The front end of a hollow motor rotor runs in a 50 x 65 x 7 sealed bearing that must float lengthwise, and this part holds that bearing in the aluminium housing and stops the stator. Distances run forward from the stator's front face: its end winding, 89 mm across, reaches 12 mm; the bearing lies from 17 to 24 mm and enters blind from behind; a split wave spring, 66 x 60 mm and 3 mm high at 75 N, pushes it rearward; the rotor's 50 mm end reaches 26 mm; and the housing's 96 mm bore steps down to 93 mm at 22 mm. It bears about half of the rotor's 3.9 kg, runs up to 60 K warmer than the shop, and must let 155 cm³ of air by in a half-second stroke without blowing through the bearing. Yearly need: 500.

Bearing and stator must stay on one axis when hot, so the carrier is aluminium like the housing. It is turned from thick 6061 tube with the outside, bearing seat and lip in one chucking.

The outside is 96.09 mm over a length of 22 mm, shrunk into the warmed housing against its step. A skirt 14 mm deep and 90.5 mm inside clears the end winding and stops the stator with its rim.

The seat is turned to 65.09 mm. Shrinking closes it to an estimated 0.04 mm of play, so the bearing can still slide. A 1 mm chamfer leads the bearing in.

A groove 66.3 mm across and 4 wide holds the split spring during assembly. The 3 mm lip in front, bored 57 mm, takes its push and clears the rotor.

Six 5 mm holes on a 41.5 mm radius pass the air outside the bearing: 310 cm³/s through 118 mm² is under 3 m/s.

The model, in build123d:

```python
"""Bearing carrier. Holds the rotor's floating bearing, and its wave spring in a groove; its skirt, at z = 0, is the stator's stop."""

from build123d import *

CARRIER_SHRINK = 0.09
EDGE = 0.5  # lead-in chamfer
BORE = 96  # the housing's, which seats carrier and stator
FRONT_D = 65
CARRIER_SKIRT, CARRIER_SKIRT_BORE, CARRIER_FIT_L, CARRIER_L = 14, 90.5, 22, 30
CARRIER_NOSE_D, CARRIER_LIP_D, CARRIER_LIP = 76, 57, 3
CARRIER_VENT_D, CARRIER_VENT_R, CARRIER_VENTS = 5, 41.5, 6  # at each stroke the motor's air passes here, and not through the front bearing
FLOAT = 0.09  # round the floating bearing; closes to about 0.04 as the carrier is shrunk in
WAVE_GROOVE_D, WAVE_GROOVE_W = 66.3, 4


def section(*corners):
    """The half section of a round piece about Z, from its corners: (diameter, z) or (diameter, z, chamfer)."""
    with BuildSketch(Plane.XZ) as half:
        with BuildLine():
            Polyline(*[(d / 2, z) for d, z, *_ in corners], close=True)
        make_face()
        for d, z, *broken in corners:
            if broken:
                chamfer(half.vertices().sort_by_distance((d / 2, z, 0))[0], broken[0])
    return half.sketch


d, lip = BORE + CARRIER_SHRINK, CARRIER_L - CARRIER_LIP
with BuildPart() as carrier:
    revolve(section(
        (CARRIER_SKIRT_BORE, 0), (d, 0, EDGE), (d, CARRIER_FIT_L, EDGE), (CARRIER_NOSE_D, CARRIER_FIT_L), (CARRIER_NOSE_D, CARRIER_L, EDGE), (CARRIER_LIP_D, CARRIER_L),
        (CARRIER_LIP_D, lip, EDGE), (WAVE_GROOVE_D, lip), (WAVE_GROOVE_D, lip - WAVE_GROOVE_W), (FRONT_D + FLOAT, lip - WAVE_GROOVE_W), (FRONT_D + FLOAT, CARRIER_SKIRT, 1),
        (CARRIER_SKIRT_BORE, CARRIER_SKIRT),
    ), Axis.Z)
    with PolarLocations(CARRIER_VENT_R, CARRIER_VENTS):
        Hole(CARRIER_VENT_D / 2)

result = carrier.part
```
